- A cross wall inside the welded box of a rockbreaker's boom. It stands under the rear ends of two lugs that hold a hydraulic cylinder, and passes their load to the box's sides.
- Side plates: inner faces 266 mm apart.
- Top and bottom plates: inner faces 463 mm apart along the wall's middle plane. They close towards the boom's tip by 6.8° in all, and the wall leans equally to both.
- Lugs: 25 mm thick, 80 mm apart inside, standing on the 10 mm top plate.
- Long seams run along the box's inside corners.
- Load from the lugs: up to 87 kN, pulling or pushing, reversing with each stroke.
- The bottom plate goes on last, after which nobody reaches the inside. Rust-proofing oil must then pass from cell to cell.
- 40 a year.

This is a flat S355 plate, 25 mm thick, 461 × 266 mm, laser-cut and then bevelled along its top edge, with nothing to bend.

The thickness is settled under the lugs. Through the 10 mm top plate each 25 mm lug spreads to about 45 mm, so 87 kN over 2 × 45 × 25 mm is 39 MPa. The side seams are easy by comparison: 421 mm long each, they see about 4 MPa in the plate.

The load reverses, so the top edge sees a range of 77 MPa. Welded through, such a joint bears about 71 MPa for two million strokes, and 77 MPa for about 1.5 million: at one full-load stroke a minute, some 25,000 hours. An 8 mm plate would do for a steady load, at 121 MPa, but its range would be 242 MPa, which even a welded-through joint bears for only some 50,000 strokes, or under 900 hours.

For that seam the top edge is bevelled from both sides, by 11.5 mm at 45°. The 2 mm left between the bevels is gouged out before the second side is welded.

The plate is welded to the top and both sides while the box is still an open trough. The bottom plate then closes over it without a seam, since no torch can get there.

The four corners are cut off by 20 mm, which clears the long seams and lets oil past along the edges. A 60 mm hole in the middle joins the cells for the oil. It lies far from the lugs' load path.

The model, in OpenSCAD:

```openscad
// Boom lug baffle.

$fn = 96;

BOOM_W = 290;
BOOM_SIDE_T = 12;  // plate thickness
BOOM_INNER = BOOM_W - 2 * BOOM_SIDE_T;
BAFFLE_T = 25;
BAFFLE_VENT = 60;
BAFFLE_SNIPE = 20;
BAFFLE_BEVEL = 11.5;  // on both sides of the top edge, which is welded through

height = 461.312;
width = BOOM_INNER;
vent = BAFFLE_VENT;
thickness = BAFFLE_T;
eps = 0.01;

module shape() {
    difference() {
        hull() {
            square([height, width - 2 * BAFFLE_SNIPE], center = true);
            square([height - 2 * BAFFLE_SNIPE, width], center = true);
        }
        circle(d = vent);
    }
}

// Cuts the bevel along the lower side of the top edge.
module bevel() {
    translate([-height / 2, 0, 0])
        rotate([90, 0, 0])
            linear_extrude(height = width + 2, center = true)
                polygon([
                    [-eps, -eps],
                    [BAFFLE_BEVEL + eps, -eps],
                    [-eps, BAFFLE_BEVEL + eps]
                ]);
}

difference() {
    linear_extrude(height = thickness)
        shape();

    // the top edge lies at -x
    bevel();
    translate([0, 0, thickness])
        mirror([0, 0, 1])
            bevel();
}
```
